Over each steered wheel module of a transport robot, a part is needed that covers a 182 mm well and holds the sensors that read the module's angle, with the module's cables rising through its middle in a grommet for a 50 mm hole. Taking the swivel axis as datum and outboard as 90°, the plate below offers three M5 threads (90°, 210°, 330°) and two 5 mm dowels (30°, 150°) on a 200 mm circle; a 52-tooth, module 1.5 gear turns on the axis and must mesh with a 24-tooth pinion on an encoder with a 20 mm pilot and three M3 on 30 mm. A flag at radius 70 mm, at 90° when straight, must trip an M12 proximity switch at ±132°, and a 10 mm pin must be able to lock the swivel through a hole at 45° on that radius. Neighbours begin 124 mm from the axis; 160 a year.

Everything here hangs on one distance: the two gears mesh at 1.5 x (52 + 24) / 2 = 57 mm. The encoder's 20 mm pilot is therefore reamed in one jig with the two dowel holes, and the mesh needs no setting at assembly. The three M5 holes have clearance and only clamp. With both dowel holes no larger than their 5 mm pins, 173 mm apart, a few hundredths of error in that distance would keep the plate from going on. The hole at 30° is therefore 5 E8, which slides even on an m6 pin, and the one at 150° is 5.1 mm, which allows an error of 0.05 mm either way; this play shifts the mesh by 0.04 mm at most, which the backlash takes up.

The loads are small, so a flat disc of 4 mm mild steel is enough. Laser cutting gives the outline and the clearance holes in one pass. At 220 mm diameter it covers the well, leaves 10 mm outside the fixing circle and stays clear of its neighbours.

The encoder sits at 270°, opposite the flag's rest position. The switches lie at 48° to either side of it on the 70 mm radius, which is where the flag arrives after 132°. The lock hole is 10.5 mm for a 10 mm pin. Zinc plating is masked at the fits.

The model, in CadQuery:

```python
"""Sensor plate. Its two dowels and the encoder's pilot fix the mesh."""

import math
import cadquery as cq

SWIVEL_SWING = 135
LOCK_HOLE = (10.5, 15)
POST_R = 70
SENSE_MODULE = 1.5
SENSE_TEETH = 52
SENSE_PINION_TEETH = 24
SENSE_OFFSET = SENSE_MODULE * (SENSE_TEETH + SENSE_PINION_TEETH) / 2
COVER_D = 220
COVER_T = 4
COVER_BC = 200
COVER_HOLE = 50
COVER_DOWEL = (5, 12)
COVER_DOWEL_PLAY = (0.03, 0.1)  # on the diameter: 5 E8 at 30 degrees; the hole at 150 takes up the error in their distance
ENCODER_PILOT = 20
ENCODER_BC = 30
SWITCH_EARLY = 3
SWITCH_ANGLE = 180 - SWIVEL_SWING + SWITCH_EARLY  # from the encoder, which lies opposite the flag's rest position; 3 degrees before the swivel's stops at 135
CLEAR = {3: 3.4, 4: 4.5, 5: 5.5, 6: 6.6, 8: 9, 10: 11, 12: 13.5}


def bolt_circle(d, count, start=0, at=(0, 0)):
    turns = [math.radians(start + 360 * k / count) for k in range(count)]
    return [(at[0] + d / 2 * math.cos(a), at[1] + d / 2 * math.sin(a)) for a in turns]


COVER_HOLES, COVER_DOWELS = bolt_circle(COVER_BC, 3, 90), bolt_circle(COVER_BC, 3, 30)[:2]
LOCK_HOLES = bolt_circle(2 * POST_R, 4, 45)[:2]  # the swivel has both, for straight ahead and sideways; this plate has only the first
ENCODER_AT = (0, -SENSE_OFFSET)
ENCODER_HOLES = bolt_circle(ENCODER_BC, 3, 30, ENCODER_AT)
SWITCH_HOLES = [bolt_circle(2 * POST_R, 1, -90 + s * SWITCH_ANGLE)[0] for s in (-1, 1)]

plate = (
    cq.Workplane("XY")
    .circle(COVER_D / 2)
    .extrude(COVER_T)
    .faces(">Z")
    .workplane(origin=(0, 0, 0))
    .hole(COVER_HOLE)
    .pushPoints([ENCODER_AT])
    .hole(ENCODER_PILOT)
    .pushPoints(ENCODER_HOLES)
    .hole(CLEAR[3])
    .pushPoints(COVER_HOLES)
    .hole(CLEAR[5])
)
for at, play in zip(COVER_DOWELS, COVER_DOWEL_PLAY):
    plate = plate.pushPoints([at]).hole(COVER_DOWEL[0] + play)
plate = (
    plate.pushPoints(SWITCH_HOLES)
    .hole(12)  # M12x1
    .pushPoints(LOCK_HOLES[:1])
    .hole(LOCK_HOLE[0])
)

result = plate
```
